One landing leg for a drone, two per craft, 800 a year.

Datum: the centre of its top end, z up, y to the rear, x to the right; left and right are as seen from in front of the craft. A clamp for 20 mm tube grips it upright down to z = -78.5, with an M3 bolt at z = -62.5, level and 30 degrees off the x axis toward the rear on the left. A crossbar clamp grips 22 mm each way along the leg from (-18.4, 22.0, -164.5), with an M3 bolt square to leg and crossbar. The foot's corner lies at (-107.2, 128.8, -474.5). From there the leg runs level and forward to y = -0.4, where a coupler, bore 20.25, covers its last 25 mm and is bolted across at 12 mm from the end. A foam pad covers the foot's bend and 48 mm of straight beyond it.

In a hard landing the tray's load alone puts 1,175 N on the foot, and the airframe adds to it. The skid ties the feet fore and aft, but they may slide sideways.

The clamps ask for 20 mm tube, and one bent piece needs no joint at the foot, where the blow lands.

With a sliding foot the leg bends sideways at the crossbar: 1,175 N x (107.2 - 18.4) mm = 104 N m. A 2 mm wall has a section modulus of 464 mm3 and so sees 225 MPa, against 240 for 6061-T6. A 1.5 mm wall would see 278 and stay bent. The margin is thin and must cover the airframe's share too, so a drop test has to settle it. I stay with 6061 because it takes the bends more readily than stronger alloys.

Both bends have a radius of 40 mm, so one former does them. They stretch the outside of the tube by 10 / 40 = 25%, and 6061 that is already T6 tears at about 10%. So the tube is bent annealed, over a mandrel, and only then solution-treated and aged to T6. The foot turns through 108 degrees, which uses 55 mm of the level run and leaves 74 mm straight, just enough for pad and coupler. The upper bend starts below the top clamp.

Three 3.4 mm cross holes take the M3 bolts.

The part in build123d (millimetres):

```python
"""Left leg."""

import math
from build123d import *

CLEAR = {3: 3.4, 4: 4.5, 5: 5.5}  # ISO 273 clearance holes
PITCH = {3: 0.5, 4: 0.7, 5: 0.8, 6: 1}


def polar(r, angle, side=0.0):
    """The point r out along that bearing and so far to its left."""
    c, s = math.cos(math.radians(angle)), math.sin(math.radians(angle))
    return r * c - side * s, r * s + side * c


def tan(degrees):
    return math.tan(math.radians(degrees))


SUPPORT_R = 222
SADDLE_FOOT_Z = -24
BRACE_PIN_Y = 12
BRACE_D = 18
EYE_T = 6
BRACE_Z = SADDLE_FOOT_Z - EYE_T / 2
LEG_D, LEG_BEND_R, LEG_ON_BRACE = 20, 40, 154
LEG_WALL = 2
KNEE_Z, SKID_Z, SPLAY, RAKE, SKID_L = -137, -511, 16, 19, 290
COUPLER_BOLT = 12
LEG_X, LEG_Y = SUPPORT_R + polar(LEG_ON_BRACE, 120)[0], BRACE_PIN_Y + polar(LEG_ON_BRACE, 120)[1]
LEG_TOP_Z = BRACE_Z - BRACE_D / 2 - 0.5
LEG_WAY = Vector(tan(SPLAY), tan(RAKE), -1).normalized()
BAR_Z = -201


def on_leg(z):
    """The axis of the right rear leg at a height below its knee."""
    return Vector(LEG_X, LEG_Y, KNEE_Z) + LEG_WAY * ((z - KNEE_Z) / LEG_WAY.Z)


SKID_X = on_leg(SKID_Z).X
LEG_TEE = dict(run_d=BRACE_D, run_l=44, branch_d=LEG_D, branch_l=88, lean=0, bolt_at=72)
UP = (Align.CENTER, Align.CENTER, Align.MIN)


def facing(point, way):
    """A place whose z axis points that way."""
    return Plane(origin=point, z_dir=way).location


def bore(d, point, way, depth, tip=False):
    """Cuts a hole into the part in hand, from a point along a direction; tip: the narrower core hole goes three pitches deeper."""
    with Locations(facing(point, way)):
        Cylinder(d / 2, depth, align=UP, mode=Mode.SUBTRACT)
        if tip:
            core = d - PITCH[d]
            with Locations((0, 0, depth)):
                Cylinder(core / 2, 3 * PITCH[d], align=UP, mode=Mode.SUBTRACT)


def cross_hole(d, point, way, length):
    bore(d, Vector(point) - Vector(way) * length / 2, way, length)


BAR_BOLT_WAY = Vector(1, 0, 0).cross(LEG_WAY).normalized()


def leg_corners(hand):
    """Top, knee, heel and toe of a rear leg, counted from its top; hand 1 is the right one."""
    top = Vector(LEG_X, LEG_Y, LEG_TOP_Z)
    corners = [top, on_leg(KNEE_Z), on_leg(SKID_Z), Vector(SKID_X, SKID_L / 2, SKID_Z)]
    return [Vector(hand * (p.X - top.X), p.Y - top.Y, p.Z - top.Z) for p in corners]


def leg_holes(hand):
    """Middle and direction of the bolt holes for tee, crossbar clamp and coupler."""
    top = Vector(LEG_X, LEG_Y, LEG_TOP_Z)
    holes = [(Vector(LEG_X, LEG_Y, BRACE_Z - LEG_TEE["bolt_at"]), Vector(*polar(1, 30), 0)), (on_leg(BAR_Z), BAR_BOLT_WAY),
             (Vector(SKID_X, SKID_L / 2 + COUPLER_BOLT, SKID_Z), Vector(1, 0, 0))]
    return [(Vector(hand * (p.X - top.X), p.Y - top.Y, p.Z - top.Z), Vector(hand * way.X, way.Y, way.Z)) for p, way in holes]


def bend_at(before, corner, after):
    """Start, middle and end of the leg's bend at a corner."""
    back, on = (before - corner).normalized(), (after - corner).normalized()
    half = math.radians(back.get_angle(on)) / 2
    reach = LEG_BEND_R / math.tan(half)
    return corner + back * reach, corner + (back + on).normalized() * LEG_BEND_R * (1 / math.sin(half) - 1), corner + on * reach


def swept_tube(start, bends, end, outer, inner):
    with BuildPart() as piece:
        with BuildLine() as path:
            for bend in bends:
                Line(start, bend[0])
                ThreePointArc(*bend)
                start = bend[2]
            Line(start, end)
        with BuildSketch(Plane(path.wire() @ 0, z_dir=path.wire() % 0)):
            Circle(outer / 2)
            Circle(inner / 2, mode=Mode.SUBTRACT)
        sweep(path=path.wire())
    return piece.part


hand = -1

top, knee, heel, toe = leg_corners(hand)
with BuildPart() as piece:
    add(swept_tube(top, [bend_at(top, knee, heel), bend_at(knee, heel, toe)], toe, LEG_D, LEG_D - 2 * LEG_WALL))
    for middle, way in leg_holes(hand):
        cross_hole(CLEAR[3], middle, way, LEG_D + 2)

result = piece.part
```
